People meeting a patrol robot in an aisle should see a long light on its left leg, from the side and from ahead. The lens for it fills a round-ended window 16.6 mm wide, cut level from the side through a 4 mm shell; the window's middle line is 198 mm long and leans 12 mm forward towards its foot. Over that length the leg's surface flares outward by about 42 mm, bulging some 4 mm beyond a straight line. Behind it goes a self-adhesive LED strip of 200 × 10 × 3 mm, 1.5 W at 12 V. Trolleys and shoes will brush against it, and dust must stay out. Yearly need: 100.

Seen from ahead, a lens flush with the leg's side would show almost nothing. This one stands 4 mm out, so its front edge glows too, and its face repeats the leg's curve.

The strip needs a straight seat behind a bulging surface. The back is therefore a single plane at the leg's slope, with a channel 201 × 10.4 mm and just over 3 mm deep. That leaves about 12 mm of plastic over the strip at the ends and 16 mm in the middle, enough to blur the separate LEDs.

Such a strip has its adhesive behind the LEDs, where the channel is open; stuck to the channel's floor, it would shine into the robot. It therefore goes in with its LEDs outward, under white cloth tape 20 mm wide, which sticks to the strip's own adhesive and grips the flat back almost 5 mm to each side of the channel. Two lengths of 100 mm, laid 15 mm apart, leave room for the leads at the strip's middle and reach 7 mm past each end of the channel.

PETG takes knocks without splintering. It is filament printed and filled solid, since a hollow filling would show as a pattern when lit. The flat back lies on the print bed, so only the channel's roof, 10.4 mm wide, has to be bridged, and no support is needed.

A flange 26 mm wide lies inside the shell with 0.15 mm for glue. It seals the 0.3 mm gap round the window and spreads a knock into the shell.

The part in build123d (millimetres):

```python
"""Left leg lens."""

import math
from functools import cache
from build123d import *

BODY_ROWS = [
    (140, 270, 236, 229, 4.5, 48, 38),
    (200, 265, 230, 223, 4.5, 46, 36),
    (270, 257, 220, 213, 4.3, 42, 33),
    (350, 242, 206, 199, 4.0, 37, 29),
    (440, 219, 189, 182, 3.6, 31, 25),
    (530, 195, 172, 164, 3.3, 25, 21),
    (600, 178, 158, 151, 3.0, 20, 18),
    (655, 165, 147, 140, 2.8, 15, 16),
    (710, 154, 137, 130, 2.7, 0, 16),
    (772, 141, 126, 119, 2.6, 0, 16),
    (835, 130, 118, 112, 2.5, 0, 16),
    (870, 135, 119, 113, 2.5, 0, 16),
    (905, 155, 125, 118, 2.5, 0, 16),
    (945, 177, 133, 125, 2.5, 0, 16),
    (990, 189, 139, 130, 2.5, 0, 16),
    (1035, 188, 140, 131, 2.5, 0, 16),
    (1080, 182, 134, 127, 2.5, 0, 16),
    (1120, 175, 122, 118, 2.5, 0, 16),
    (1152, 167, 109, 107, 2.5, 0, 16),
    (1174, 155, 97, 96, 2.4, 0, 16),
    (1191, 135, 85, 85, 2.3, 0, 16),
    (1202, 110, 74, 74, 2.2, 0, 16),
    (1206, 86, 66, 66, 2.1, 0, 16),
    (1209, 68, 60, 60, 2, 0, 16),
    (1214, 58, 56, 56, 2, 0, 16),
    (1224, 55, 55, 55, 2, 0, 16),
    (1238, 55, 55, 55, 2, 0, 16),
    (1256, 55, 55, 55, 2, 0, 16),
]
BEARINGS_ROUND = (0, 1.5, 3.5, 6, 9.5, 14, 20, 27, 35, 43, 51, 60, 70, 80, 90)  # degrees from the front, closest at the groove
FORM_DRAFT = 3.5
GROOVE_ROOT = 12
FORMED_WALL = 4
BOND = 0.15  # glue line behind the shells
LEG_LIGHT, LEG_LIGHT_W = [(-34, 450), (-46, 252)], 16  # y, z
LEG_LIGHT_BACK = Plane((224, -40, 351), x_dir=(-0.21, 0.06, 0.98), z_dir=(-0.98, 0.06, -0.214))
UNDER = (Align.CENTER, Align.CENTER, Align.MAX)


def stroke(plane, points, width):
    """A round-ended band along the points."""
    with BuildSketch(plane) as band:
        for a, b in zip(points, points[1:]):
            SlotCenterPoint((Vector(a) + Vector(b)) / 2, b, width)
    return band.sketch


def blended(rows):
    """The rows with one more between each two, on curves that never overshoot them."""
    steps = [math.dist(a[:4], b[:4]) for a, b in zip(rows, rows[1:])]
    rates = [[(v - u) / h for u, v in zip(a, b)] for a, b, h in zip(rows, rows[1:], steps)]
    inner = [[2 * p * q / (p + q) if p * q > 0 else 0 for p, q in zip(a, b)] for a, b in zip(rates, rates[1:])]
    first, last = [[2 * p - q if abs(q) < 2 * abs(p) else 0 for p, q in zip(rates[k], inner[k])] for k in (0, -1)]
    slopes = [first, *inner, last]
    out = [rows[0]]
    for k, h in enumerate(steps):
        out += [[(a + b) / 2 + h * (p - q) / 8 for a, b, p, q in zip(rows[k], rows[k + 1], slopes[k], slopes[k + 1])], rows[k + 1]]
    return out


def squircle(degrees, fullness):
    """The point of a unit rounded square at that bearing: across, and ahead."""
    s, c = math.sin(math.radians(degrees)), math.cos(math.radians(degrees))
    r = (abs(s) ** fullness + abs(c) ** fullness) ** (-1 / fullness)
    return r * s, r * c


def groove(x, depth, width):
    return depth * math.exp((GROOVE_ROOT - math.hypot(x, GROOVE_ROOT)) / width)


def skin(rows, point, bearings, axis, wall):
    """A smooth solid along axis through point(bearing, *row); with a wall, the room that lies so far inside it."""
    rows, closed, axis, wires = blended(rows), bearings[-1] - bearings[0] == 360, Vector(axis), []
    for k, row in enumerate(rows):
        before, after = rows[max(k - 1, 0)], rows[min(k + 1, len(rows) - 1)]
        end = (k == 0) - (k == len(rows) - 1)
        middle = (point(90, *row) + point(-90, *row)) / 2
        points = []
        for b in bearings[: -1 if closed else None]:
            here = point(b, *row)
            along = sum((v.normalized() for v in (point(b, *after) - here, here - point(b, *before)) if v.length), Vector())
            inward = (point(b + 0.1, *row) - point(b - 0.1, *row)).cross(along).normalized()
            inward *= math.copysign(1, inward.dot(middle - here))
            if end:
                inward += axis * (end - inward.dot(axis))
            points.append(here + inward * wall)
        curve = Edge.make_spline(points, periodic=closed, parameters=list(bearings))
        wires.append(Wire([curve] if closed else [curve, Edge.make_line(points[-1], points[0])]))
    return Solid.make_loft(wires)


@cache
def body_skin(side, wall=0):
    """Front (-1) or back (1) of the body, running on past seam, hem and neck, where it is trimmed."""

    def point(bearing, z, half, front, back, fullness, depth, width):
        across, ahead = squircle(bearing, fullness)
        across = across if ahead > 0 else math.copysign(1, across)
        y = ahead * (front if side < 0 else back)
        x = across * (half - y * math.tan(math.radians(FORM_DRAFT)))
        return Vector(x, side * y + (groove(x, depth, width) * ahead if side < 0 else 0), z)

    quarter = (*BEARINGS_ROUND, 101)
    return skin(BODY_ROWS, point, (*(-b for b in quarter[:0:-1]), *quarter), (0, 0, 1), wall)


def lining(side):
    """The room inside a body shell, less the glue line."""
    return body_skin(side, FORMED_WALL + BOND)


def lens(plane, points, width, proud, back, strip):
    """A light that stands through its window, with a flange inside the shell and a channel for the LED strip."""
    with BuildPart() as flange:
        extrude(stroke(plane, points, width + 10), 300, dir=plane.z_dir)
        split(bisect_by=back, keep=Keep.BOTTOM)
        add(lining(-1), mode=Mode.INTERSECT)
    with BuildPart() as light:
        extrude(stroke(plane, points, width), 300, dir=plane.z_dir)
        split(bisect_by=back, keep=Keep.BOTTOM)
        add(body_skin(-1).translate(plane.z_dir * proud), mode=Mode.INTERSECT)
        add(flange.part)
        with Locations(back):
            Box(strip + 1, 10.4, 3 + BOND, align=UNDER, mode=Mode.SUBTRACT)  # the strip lies in it with its LEDs outward, taped over from behind
    return light.part


@cache
def make_left_leg_lens():
    return lens(Plane.YZ, LEG_LIGHT, LEG_LIGHT_W, 4, LEG_LIGHT_BACK, 200)


result = make_left_leg_lens()
```
